- Carries the flux and the windings of a two-pole capacitor motor, 115 V, 50/60 Hz. One per pump, 4,000 pumps a year.
- Depths are measured down from a step in the motor housing, against which this part stops.
- Housing: T6 aluminium with an 86 mm bore. An M5 set screw comes in radially, 20 mm down. The part may end up turned 8° either way from it.
- Rotor: 43.4 mm across, iron from 0 to 40 mm; the radial air gap should be 0.25 to 0.4 mm.
- Windings: 24 coil sides, 16 of 135 turns of 0.355 mm wire and 8 of 160 turns of 0.335 mm. They are inserted from the bore into 0.25 mm film liners, and copper should fill less than half of each slot.
- It must not turn under 0.35 N m, even when hot. The windings' cut-out opens at 130 °C.

Stamped 0.5 mm sheets of electrical steel, interlocked to a 40 mm stack, keep eddy currents small. The 44 mm bore leaves 0.3 mm round the rotor.

There is one slot for each of the 24 coil sides. A slot has about 39 mm², of which 160 turns fill 160 × 0.088 = 14 mm² with copper. Its sides spread outward so that the teeth stay 2.8 mm wide along them. The 2 mm mouth admits the wires, and its lips retain whatever closes the slot.

The outside is ground to 86.09 mm and shrunk into the housing. This strains the aluminium by 0.09 / 86, or about 73 MPa at 70,000 MPa. The housing outgrows steel by 11 millionths per degree, so the grip is gone after 0.09 / (86 × 0.000011) = 95 degrees of even warming. From 20 °C that is 115 °C, below the cut-out's 130 °C.

The set screw then holds the core on a sunk flat at mid-length. The flat is 6 mm high for the 5 mm screw, and 22 mm wide to allow for the 8° of error.

The model, in CadQuery:

```python
"""Stator core."""

from math import cos, radians, sin, tan
import cadquery as cq

STATOR_D = 86
STATOR_BORE = 44
CORE_L = 40
SLOTS, SLOT_LIP, SLOT_END, SLOT_R, SLOT_MOUTH = 24, 23, 30, 2.5, 2
STATOR_FIT = 0.09
LOCK_W, LOCK_DEEP = 6, 1.4  # a set screw on this sunk flat holds the stator when the housing is hot


def slot():
    """A round-bottomed slot along +x between parallel teeth."""
    half = 180 / SLOTS
    x, y = SLOT_END - SLOT_R * sin(radians(half)), SLOT_R * cos(radians(half))
    narrow = y - (x - SLOT_LIP) * tan(radians(half))
    return (
        cq.Workplane("XY")
        .moveTo(x, y)
        .lineTo(SLOT_LIP, narrow)
        .lineTo(SLOT_LIP, -narrow)
        .lineTo(x, -y)
        .threePointArc((SLOT_END + SLOT_R, 0), (x, y))
        .close()
        .extrude(CORE_L)
    )


mouth = cq.Workplane("XY").center(SLOT_LIP, 0).rect(3, SLOT_MOUTH).extrude(CORE_L)
opening = slot().union(mouth).val()
slots = (
    cq.Workplane("XY")
    .polarArray(0, 0, 360, SLOTS)
    .eachpoint(lambda loc: opening.moved(loc))
)

# the screw finds this flat with the core 8 degrees off either way
lock = (
    cq.Workplane("XY")
    .box(2 * LOCK_DEEP, STATOR_D, LOCK_W, centered=(False, True, True))
    .translate((-STATOR_D / 2 - LOCK_DEEP, 0, CORE_L / 2))
    .rotate((0, 0, 0), (0, 0, 1), -180 / SLOTS)
)

core = (
    cq.Workplane("XY")
    .circle((STATOR_D + STATOR_FIT) / 2)  # shrunk into the housing
    .circle(STATOR_BORE / 2)
    .extrude(CORE_L)
    .cut(slots)
    .cut(lock)
)

result = core
```
